Each of the gantry's two lifts has a sliding sleeve that an electric actuator pulls up its mast. The actuator's lower eye needs something to hold on to.

Datum: the flat steel side of the sleeve assembly, which you may weld to. The eye's axis is 35 mm out from it. The eye is 20 mm wide and 34 mm across, lies flat against one face of your piece, and turns on an M12 bolt that enters from the eye's side. A lock nut behind secures it. The steel side runs at least 50 mm below the bolt and 50 mm above. From 26 mm above the bolt's axis, the actuator's housing overhangs your piece.

The actuator can pull 5 kN straight up, and it pushes as hard on the way down if something jams. Mud and rain reach it. Six a year.

The eye hangs on one face only, so the pull both bends and twists the lug. I use 10 mm S235, laser-cut and welded on.

- Bending: 5 kN × 35 mm = 175 N m at the weld. With a root 70 mm tall the stress is 21 MPa.
- Twist: the eye's middle is 15 mm from the plate's middle, so 75 N m, about 35 MPa of shear at the weld and 50 MPa beside the bolt.

The root runs 50 mm below the bolt and 20 mm above it, 6 mm short of the actuator's housing, and the lower edge slopes up to a nose 40 mm tall. That gives the weld its length and keeps the piece small near the actuator. The nose ends 20 mm beyond the bolt's axis, with 14 mm corners, just outside the eye.

The hole is tapped M12, not drilled clear. The thread fixes the bolt in the plate, and the nut then locks it. Against mud and rain the lug is painted together with the sleeve after welding, with the thread plugged.

The model, in CadQuery:

```python
"""Lift lug. x is measured from the sleeve's middle: the steel side is at x = 50 and the bolt at x = 85; y is up from the bolt's axis."""

import cadquery as cq

SLEEVE_W = 80
LUG_T = 10
LUG_R = 20
LIFT_X = 85
LIFT_M = 12  # threads stand at their major diameter
SLEEVE_CHEEK_T = 10

root = SLEEVE_W / 2 + SLEEVE_CHEEK_T

result = (
    cq.Workplane("XY")
    .polyline([(root, -50), (LIFT_X + LUG_R, -LUG_R), (LIFT_X + LUG_R, LUG_R), (root, LUG_R)])
    .close()
    .extrude(LUG_T)
    .edges("|Z and >X")
    .fillet(14)
    .faces(">Z")
    .workplane(origin=(LIFT_X, 0, 0))
    .hole(LIFT_M)
)
```
